- Job: holds the servo that turns a small desktop robot arm, and carries the whole arm above its base.
- Datum: middle of the servo's case, seen from above.
- Servo: case 23.5 × 12.4 mm, shaft up. Its ears, 32 mm long overall, bear on this part's underside.
- A clamp under the ears pulls up with two M3 screws, 9.5 mm to each side of the datum across the case. This part must hold their ends.
- Four M3 screws stand up from the base on a 44 mm square about the datum. They end 3 mm above the ears' bearing face.
- The arm's turret turns 6 mm above that face; nothing may touch it.
- Load: 1.5 N of weight and a tipping moment of 0.11 N m in any direction.
- Indoors. 5 a year.

The deck only has to join six screws and a servo in one plane, so it is a flat plate: 3 mm acrylic, cut by laser. Its thickness brings the four long screws flush with the top and leaves 3 mm under the turret.

The window is 23.8 × 12.7 mm, 0.3 mm over the case each way. All six screw holes are 2.6 mm, so the M3 screws form their own threads and no nuts stand up under the turret.

The outline is 50 mm square. Its 3 mm corner radii are centred on the post holes, which leaves an even 1.7 mm of wall round each corner. That is thin but lightly loaded: the tipping moment gives 0.11 N m / 44 mm = 2.5 N, shared by two screws. Between the window and each clamp screw there is 1.85 mm.

CAD program (CadQuery, mm):

```python
"""Servo deck."""

import cadquery as cq

T = 3  # acrylic sheet
PILOT = 2.6  # an M3 screw forms its own thread in it
SERVO_L, SERVO_W = 23.5, 12.4
WINDOW = (SERVO_L + 0.3, SERVO_W + 0.3)
COLLAR_SCREW = 9.5
DECK = 50
DECK_R = 3
POST_PITCH = 44


def servo_seat(plate, at):
    """Window for a servo and the thread holes for its collar."""
    return (
        plate.faces(">Z")
        .workplane(origin=(*at, T))
        .rect(*WINDOW)
        .cutThruAll()
        .pushPoints([(0, COLLAR_SCREW), (0, -COLLAR_SCREW)])
        .hole(PILOT)
    )


deck = (
    cq.Workplane("XY")
    .box(DECK, DECK, T, centered=(True, True, False))
    .edges("|Z")
    .fillet(DECK_R)
)
deck = servo_seat(deck, (0, 0))
deck = (
    deck.faces(">Z")
    .workplane(origin=(0, 0, T))
    .rarray(POST_PITCH, POST_PITCH, 2, 2)
    .hole(PILOT)
)

result = deck
```
